A metal port shell passes through a window in the card's bracket, and the gap between them leaks radio noise. We need a part that bridges it electrically on all four sides. The shell is 14.5 x 9.45 mm outside with 0.75 mm corner radii. The window clears it by 0.45 mm all round, give or take 0.25, and lies 2.4 to 3.3 mm behind the shell's mouth. The bracket is slid on from the mouth's side after this part is in place. A moving latch takes up the middle of the shell's floor, 3.15 mm to either side. Just beyond it, the floor has a notch on each side, out to 3.7 mm from the middle and 8.85 to 10.15 mm behind the mouth. The shell's first leg begins 10.8 mm behind the mouth. Two ports a card make 200,000 a year.

The gap can vary by more than half its size, so the contacts must be soft. I use stainless spring steel 301, 0.05 mm thick, blanked as a comb, formed on a multi-slide and left bare.

A band 1.2 mm wide wraps the shell behind the bracket. It stays open for 6.75 mm at the latch, and its two ends turn up into the floor's notches, so it cannot slide off. From the band, 13 fingers arch forward: five on the roof, three on each side and two on the floor. Their crests stand about 0.79 mm high when free, so the window presses them down by 0.34 mm. As a beam held at the band and resting at its tip, a roof finger then gives about 0.6 N at about 670 MPa. The tightest gap nearly doubles that stress, so a set must be tested for.

The front of each arch slopes at about 24 degrees, which lets the bracket ride up over it. The tips are free to slide on the shell.

The model, in CadQuery:

```python
"""Spring collar."""

import math

import cadquery as cq

MOUTH_W = 14
MOUTH_H = 8.95
CAGE_T = 0.25
CAGE_R = 0.5  # inside the shell's corners
CAGE_W, CAGE_H, CORNER = MOUTH_W + 2 * CAGE_T, MOUTH_H + 2 * CAGE_T, CAGE_R + CAGE_T
SLIT = 0.3
SPRING_T, SPRING_R = 0.05, 0.4
BAND_X, BAND_L, RISE_X, CREST_X, FINGER_H = 8.9, 1.2, 8.7, 2.9, 0.75
TIP_X, ROOF_FINGERS, SIDE_FINGERS, COLLAR_GAP = 1.2, 5, 3, 7.4
HOOK_Y = 3.4
HOOK_R = 0.2


def left(direction):
    """The direction a quarter turn to the left in the sketch."""
    return cq.Vector(-direction.y, direction.x)


def bent(plane, points, thickness, radius):
    """The section of a strip along its middle line, bent to an inside radius."""
    points = [cq.Vector(*p) for p in points]
    half, middle = thickness / 2, radius + thickness / 2
    start = points[0] + left((points[1] - points[0]).normalized()) * half
    section = plane.moveTo(start.x, start.y)
    for path in (points, points[::-1]):  # out along one face of the strip, back along the other
        runs = [(b - a).normalized() for a, b in zip(path, path[1:])]
        for corner, u, v in zip(path[1:-1], runs, runs[1:]):
            turn = math.copysign(1, u.cross(v).z)
            centre = corner - u * (middle * math.tan(u.getAngle(v) / 2)) + left(u) * (turn * middle)
            reach = turn * middle - half
            enter = centre - left(u) * reach
            crest = centre - (left(u) + left(v)).normalized() * reach
            leave = centre - left(v) * reach
            section = section.lineTo(enter.x, enter.y).threePointArc((crest.x, crest.y), (leave.x, leave.y))
        for side in (half, -half):
            end = path[-1] + left(runs[-1]) * side
            section = section.lineTo(end.x, end.y)
    return section.close()


def finger_spans(flat, count):
    """Where each of count fingers begins and ends across a flat of the collar, from its middle."""
    pitch = (flat + SLIT) / count
    return [(k * pitch - flat / 2, (k + 1) * pitch - SLIT - flat / 2) for k in range(count)]


roof, wall = CAGE_W - 2 * CORNER, CAGE_H - 2 * CORNER
floor = [(-roof / 2, -COLLAR_GAP / 2), (COLLAR_GAP / 2, roof / 2)]
sides = [(0, CAGE_H, finger_spans(roof, ROOF_FINGERS)), (180, CAGE_H, floor),
         (90, CAGE_W, finger_spans(wall, SIDE_FINGERS)), (270, CAGE_W, finger_spans(wall, SIDE_FINGERS))]

# band, open at the latch tab, and its hooks
band_plane = cq.Workplane("YZ", origin=(BAND_X, 0, 0))
floor_plane = cq.Workplane("YZ", origin=(BAND_X, 0, -CAGE_H / 2))
inside = band_plane.rect(CAGE_W, CAGE_H).extrude(BAND_L).edges("|X").fillet(CORNER)
collar = (
    band_plane.rect(CAGE_W + 2 * SPRING_T, CAGE_H + 2 * SPRING_T).extrude(BAND_L)
    .edges("|X").fillet(CORNER + SPRING_T)
    .cut(inside)
    .cut(floor_plane.rect(COLLAR_GAP, 1).extrude(BAND_L))
)
for s in (-1, 1):
    hook = bent(floor_plane, [(s * roof / 2, -SPRING_T / 2), (s * HOOK_Y, -SPRING_T / 2), (s * HOOK_Y, CAGE_T)],
                SPRING_T, HOOK_R)
    collar = collar.union(hook.extrude(BAND_L))

for turn, across, spans in sides:  # fingers, drawn free: the window presses their crests down by a third of a mm
    z = (across + SPRING_T) / 2
    line = [(TIP_X, z), (CREST_X, z + FINGER_H), (RISE_X, z), (BAND_X, z)]
    for start, end in spans:
        finger = bent(cq.Workplane("XZ", origin=(0, -start, 0)), line, SPRING_T, SPRING_R).extrude(end - start)
        collar = collar.union(finger.rotate((0, 0, 0), (1, 0, 0), turn))

result = collar
```
